A short link joins a crank to the spring plunger that closes one pole of a vacuum circuit breaker.
- Datum: the centre of the lower pin, with the breaker closed.
- The lower pin is 14 mm thick, hardened, ground and greased. It lies between two crank cheeks 14 mm apart, and can be set up or down by 1.5 mm.
- The upper pin lies 106.5 mm above. It runs in a bush of 12 mm outside diameter and 12 mm length, which the link carries.
- The plunger's fork is 12.4 mm wide, and its floor is 11 mm above the upper pin.
- The link pushes with 2,000 N when the contacts are closed. It turns 29 degrees on the lower pin and under 1 degree on the upper one, 10,000 times each way.
- It works in a closed outdoor box at -40 to +40 °C.
- 1,800 are needed a year.

The link is flat, so it is laser-cut from 12 mm S355 plate and zinc-plated. That thickness equals the bush's length and leaves 0.2 mm on each side in the fork. Hot-rolled plate may come more than 0.4 mm over its nominal thickness, though, and would then not enter the fork. So any blank thicker than 12 mm is ground down to 12 mm before it is drilled and plated.

Both eyes have 4.5 mm of wall. The narrowest section, beside a hole, is 2 x 4.5 x 12 = 108 mm², so 2,000 N gives at most 19 MPa. The upper eye is 21 mm across, which keeps it 0.5 mm below the fork's floor. The shank between the eyes is 12 mm wide.

The lower eye has no bush. It sees 2,000 / (14 x 12) = 12 MPa on a hard, greased pin. The distance between the eyes affects how far the contact spring is compressed, so both holes are drilled and reamed in one jig. What error remains is taken up at the adjustable pin.

The part in OpenSCAD (millimetres):

```openscad
// Push link. It lies flat, with one face on z = 0: z is the lower pin's axis, and x runs up to the upper pin.

$fn = 96;

WRIST_Z = 224;
ROD_ARM = 30;
SWING = 29;
CRANK = [ROD_ARM, 110];
ROD_PIN = polar(ROD_ARM, 180 - SWING / 2);
PUSH_LINK = norm([0, WRIST_Z] - CRANK - ROD_PIN);
WRIST_BUSH_D = 12;
ECCENTRIC_D = 14;
BAR_T = 12;
eps = 0.01;

function polar(radius, angle) = radius * [cos(angle), sin(angle)];

// Two circles and the tangents between them.
module arm(a, ra, b, rb) {
    hull() {
        translate(a) circle(ra);
        translate(b) circle(rb);
    }
}

// Through holes along z.
module drill(d, places) {
    for (p = places)
        translate([p[0], p[1], -eps])
            cylinder(d = d, h = BAR_T + 2 * eps);
}

difference() {
    linear_extrude(BAR_T) {
        arm([0, 0], 6, [PUSH_LINK, 0], 6);
        circle(11.5);
        translate([PUSH_LINK, 0]) circle(10.5);
    }
    drill(ECCENTRIC_D, [[0, 0]]);
    drill(WRIST_BUSH_D, [[PUSH_LINK, 0]]);
}
```
